Two proximity switches on a robot's carriage must see a target for exactly as long as the arm is clear of the press. The target is fixed behind the beam. Datum: the beam's rear face is y 0 and its top is z 0; x starts where the zone starts; all in mm.

- The zone is 950 long.
- M5 threads in the beam: z −25, x 40, 330, 620 and 910.
- The beam's face is flat up to z −12. A tray's flange lies on it up to z −48.
- Bearing blocks pass between z 18 and 57, out to y 4.
- The carriage plate passes above, underside at z 57.
- The switches' faces pass at y 14, from z 37 up. They reach 8 mm on steel, 3 mm on aluminium.
- No load besides vibration. 300 a year.

The target has to run in the 10 mm between the bearing blocks and the switches. At a safe gap aluminium would not be seen, so it is steel: 2 mm DC01 sheet, zinc plated, laser-cut to the 950 mm that define the zone.

Two bends make the shape. The lower strip lies flat on the beam from z −42 to −10, clear of the tray's flange and about where the tube's corner begins. The sheet then leans out by 8 mm and stands upright again. Its upright part lies between y 8 and y 10, which leaves 4 mm to the blocks on one side and 4 mm to the switches on the other, half their range on steel.

The upper edge is at z 55. It passes 2 mm under the carriage plate and covers 18 mm of the switches' height. Four screws hold it.

CAD program (CadQuery, mm):

```python
"""Zone cam. Stands off from the beam to let the rear ball blocks pass.

The origin lies on the beam's rear face, at the middle of the cam's length and at its lower edge: x 475, y 0, z -42 from the brief's datum.
ZONE_X and the heights in ZONE_CAM count from the robot's own zero, where the brief's datum has x 890 and z 460.
"""

import math
import cadquery as cq

CLEAR = 5.5  # M5
ZONE_X, ZONE_T = (890, 1840), 2  # both traverse switches see the cam wherever the arm is clear of the press
ZONE_CAM = ((ZONE_T / 2, 418), (ZONE_T / 2, 450), (9, 472), (9, 515))

# The section of the sheet, whose middle runs through the points of ZONE_CAM
half = ZONE_T / 2
(y0, z0), (y1, z1), (y2, z2), (y3, z3) = [(y, z - ZONE_CAM[0][1]) for y, z in ZONE_CAM]
mitre = half * math.tan(math.atan2(y2 - y1, z2 - z1) / 2)
rear = [(y0 + half, z0), (y1 + half, z1 - mitre), (y2 + half, z2 - mitre), (y3 + half, z3)]
front = [(y0 - half, z0), (y1 - half, z1 + mitre), (y2 - half, z2 + mitre), (y3 - half, z3)]


def bends(*corners):
    """Selects the long edges at two corners of the section."""
    a, b = [cq.selectors.NearestToPointSelector((0, y, z)) for y, z in corners]
    return a + b


cam = (
    cq.Workplane("YZ")
    .polyline(rear + front[::-1])
    .close()
    .extrude((ZONE_X[1] - ZONE_X[0]) / 2, both=True)
    # inside radius one thickness
    .edges(bends(rear[1], front[2]))
    .fillet(ZONE_T)
    .edges(bends(front[1], rear[2]))
    .fillet(2 * ZONE_T)
)

# Clearance holes
holes = (
    cq.Workplane("XZ", origin=(0, ZONE_T, 17))
    .rarray(290, 1, 4, 1)
    .circle(CLEAR / 2)
    .extrude(ZONE_T)
)

result = cam.cut(holes)
```
